Our spin coater has a small vacuum pump inside its case, and the pump's shaking must not reach the spinning wafer. Design what holds it.

The pump is a plain cylinder, 28 mm across, without mounting holes. It lies level, weighs 77 g and runs at 5,000 rpm. Take x=0 on its axis and y=0 where motor and pump head meet; the motor extends 33 mm one way and the head's case 22 mm the other. Both halves need support. The axis is 21 mm above the floor.

In the floor stand four M3 standoffs, 4.2 mm across and 5 mm high, at x=±22, y=±11 mm. A circuit board's edge runs 31 mm to the left of the axis, so stay clear of it.

The place is dry, in a room of up to 40 °C. Volume: 150 a year.

Since the pump is a smooth cylinder, I lay it in a cradle and strap it with two cable ties. The cradle is 1 mm DC01 steel, laser-cut, bent twice and zinc-plated, so it needs no tool of its own.

Four 7 mm holes take grommets of soft silicone gel. They slip over the standoffs and carry the plate 2 mm above the floor, so gel separates the plate from floor and standoffs. Stock rubber grommets do not keep the shaking from the wafer. Their lip under the plate, 10 mm outside and 7 mm inside, is about 50 N/mm stiff in common rubber, so pump and bracket, 94 g together, resonate on four of them near 230 Hz. The pump shakes at 83 Hz, far below that, and all of it passes into the floor. The gel is some fifty times softer than common rubber, and I order the grommets at no more than 1 N/mm each, upward and sideways: on them the pump resonates at 33 Hz, and less than a fifth passes.

The gel grommets are cast to order, in a small mould of their own: 10 mm outside, 7 mm in the neck, with a 4.2 mm bore. The motor is most of the weight and sinks its two by about 0.5 mm, so the lip below is 2.5 mm thick, which keeps 2 mm under the plate. The lip above is only 1 mm thick. That makes them 0.5 mm lower than the standoffs, so the washers screwed on top don't squeeze and stiffen them.

Both ends fold up into saddles 22 mm wide and 8 mm high, cut to the pump's 14 mm radius. They stand 40 mm apart over their outer faces, so one carries the motor and the other the head. The bottom of each arc is 5 mm above the plate's underside, which brings the axis to 21 mm.

The ties pass through slots close beside the pump, 10 mm either side of the joint. A tie 1.2 mm thick fits in the 2 mm under the plate. The plate is 58 mm wide and ends 2 mm short of the board.

CAD program (CadQuery, mm):

```python
"""Pump bracket; z=0 is the underside of its plate, 2 mm above the floor."""

import cadquery as cq


def corners(wide, deep):
    return [(i * wide / 2, j * deep / 2) for j in (-1, 1) for i in (-1, 1)]


SHEET = 1
BEND_R = 0.8
BEND = BEND_R + SHEET
PUMP_D = 28
BRACKET_W, BRACKET_L, BRACKET_CORNER = 58, 40, 3
SADDLE_W, SADDLE_H, PUMP_AXIS_H = 22, 8, 19
GROMMETS = corners(44, 22)
GROMMET_HOLE = 7  # for the neck of a soft gel grommet, at most 1 N/mm
TIE_Y = 10
TIE_W = 3.6
TIE_T = 1.2

edge = BRACKET_L / 2 - BEND

plate = (
    cq.Workplane("XY")
    .rect(BRACKET_W, 2 * edge)
    .extrude(SHEET)
    .edges("|Z")
    .fillet(BRACKET_CORNER)
)
grommet_holes = (
    cq.Workplane("XY")
    .pushPoints(GROMMETS)
    .circle(GROMMET_HOLE / 2)
    .extrude(SHEET)
)
tie_slots = (
    cq.Workplane("XY")
    .pushPoints(corners(PUMP_D + TIE_T, 2 * TIE_Y))
    .rect(TIE_T + 1, TIE_W + 1)
    .extrude(SHEET)
    .edges("|Z")
    .fillet(0.5)
)

flange = (
    cq.Workplane("YZ")
    .moveTo(edge - SHEET, 0)
    .lineTo(edge, 0)
    .tangentArcPoint((edge + BEND, BEND), relative=False)
    .lineTo(edge + BEND, SADDLE_H)
    .lineTo(edge + BEND_R, SADDLE_H)
    .lineTo(edge + BEND_R, BEND)
    .tangentArcPoint((edge, SHEET), relative=False)
    .lineTo(edge - SHEET, SHEET)
    .close()
    .extrude(SADDLE_W / 2, both=True)
)

pump = (
    cq.Workplane("XZ", origin=(0, 0, PUMP_AXIS_H))
    .circle(PUMP_D / 2)
    .extrude(BRACKET_L, both=True)
)

result = (
    plate.cut(grommet_holes)
    .cut(tie_slots)
    .union(flange)
    .union(flange.mirror("XZ"))
    .cut(pump)
)
```
